Between a vertical guide and the slide plate it carries there is a gap to fill, and the slide also needs something to hit its end stops with. One part should do both; 300 a year.

Datum: x = 0 the rail's middle, y = 0 the guide blocks' mounting face, z = 0 midway between the two blocks. The blocks are 32 wide and 42 long, centred at z = ±22, each with M3 threads 4 deep on a 25 (x) by 20 (z) pattern. The slide plate's rear face is at y = −19.5; its M4 screws come through at x = 0, z = −22, 0 and 22, reaching 6.5 mm in.

Rubber buffers, 8 mm across, are fixed on x = 0, y = −10.5. With the slide 17 mm above its lowest working point, their faces are at z = −76 and 127. Working travel is 100 mm, and contact should come 1 mm beyond each end. At a stop the drive can push with 850 N, on a line 39 mm beside the rail's middle.

The stops fix the length. Downwards the part travels 17 + 1 mm to the buffer at −76, so its lower end is at −58. Upwards it travels 83 + 1 mm to 127, so its upper end is at 43. That makes 101 mm, and the solid ends are the stops.

I mill it from 6061 bar, 34 mm wide, 1 mm over the blocks at each side, and 19.5 mm thick to fill the gap. A solid block is stiff and simple to mill.

Eight M3 screws go through to the guide blocks. Their heads are sunk 7 mm, which leaves 12.5 mm of grip: an M3 × 16 then enters 3.5 of the 4 mm of thread. The heads vanish under the slide plate, so the spacer goes on first.

The slide's three M4 screws find threads 10 mm deep on the middle line, between the M3 rows. Preloaded to 2 kN each, they hold 3 × 2,000 × 0.15 = 900 N by friction. The drive's offset adds 850 × 39 = 33 N m of twist, of which that friction holds at most 2 × 300 N × 22 mm = 13 N m. With screws alone, a full-force stop could shift the slide in its screw holes. So two 4 × 10 mm dowels at x = 0, z = ±11 are pressed 5 mm into reamed holes in the spacer. I ask the slide plate's designer for two holes at the same places, reamed through to 4 mm, that fit over them. Without any help from friction, each dowel takes 33 N m / 22 mm = 1,500 N across and 425 N along, together about 1,570 N: 125 MPa of shear in the steel and 78 MPa of pressure on the aluminium, which both bear easily.

CAD program (CadQuery, mm):

```python
"""Z spacer. The brief's datum lies at x = -20, y = -30.5, z = 445 here; the axes point the same way."""

import cadquery as cq

z_travel = 100
z_below = 17                                    # of Z's travel, what is left under the slide as drawn
z_overrun = 1
buffer_h = 3
pitches = {3: 0.5, 4: 0.7, 5: 0.8, 6: 1.0}
clearances = {3: 3.4, 4: 4.5, 5: 5.5, 6: 6.6}
counterbores = {3: 6, 4: 8, 5: 10}
dowel_l, dowel_seat = 10, 3.98                  # for 4 mm dowels; the seat grips them
lead_in = 0.4                                   # chamfer at the mouth of reamed holes
pilot = 0.2                                     # how much smaller a blind hole's last millimetre stays
mgn15_top, mgn15_block_w, mgn15_across, mgn15_along = 16, 32, 25, 20
z_back_ys, z_back_zs = (-16, -4), (354, 593)
z_face, z_top = z_back_ys[0], z_back_zs[1]
fixed_h = 18
free_h = 12
z_rail_x = -20
z_groove_deep = 1.5
spacer_z, spacer_sink, z_blocks = 445, 7, 44
spacer_zs = (z_back_zs[0] + free_h + buffer_h + z_overrun + z_below, z_top - fixed_h - buffer_h - z_overrun - (z_travel - z_below))
slide_ys = (-60, -50)


def both(half, about=0):
    return about - half, about + half


def row(count, pitch, about=0):
    return [about + pitch * (k - (count - 1) / 2) for k in range(count)]


spacer_screw_zs = row(3, z_blocks / 2, spacer_z)
spacer_dowel_zs = both(z_blocks / 4, spacer_z)  # midway between the screws
spacer_holes = [
    (x, z)
    for block_z in both(z_blocks / 2, spacer_z)
    for z in both(mgn15_along / 2, block_z)
    for x in both(mgn15_across / 2, z_rail_x)
]


def make_z_spacer():
    t = z_face + z_groove_deep - mgn15_top - slide_ys[1]
    spacer = cq.Workplane("XY", origin=(z_rail_x, slide_ys[1], spacer_zs[0])).box(
        mgn15_block_w + 2, t, spacer_zs[1] - spacer_zs[0], centered=(True, False, False)
    )
    screws = [(z_rail_x, z) for z in spacer_screw_zs]
    dowels = [(z_rail_x, z) for z in spacer_dowel_zs]
    return (
        spacer.copyWorkplane(cq.Workplane("XZ", origin=(0, slide_ys[1], 0)))
        .pushPoints(spacer_holes)
        .cboreHole(clearances[3], counterbores[3], spacer_sink)
        .pushPoints(screws)
        .hole(4, 10)
        .pushPoints(screws)
        .hole(4 - pitches[4], 10 + 2 * pitches[4])
        # they take the twist at a stop
        .pushPoints(dowels)
        .cskHole(dowel_seat, dowel_seat + 2 * lead_in, 90, dowel_l / 2 + 0.5)
        .pushPoints(dowels)
        .hole(dowel_seat - pilot, dowel_l / 2 + 0.5 + 1)
    )


result = make_z_spacer()
```
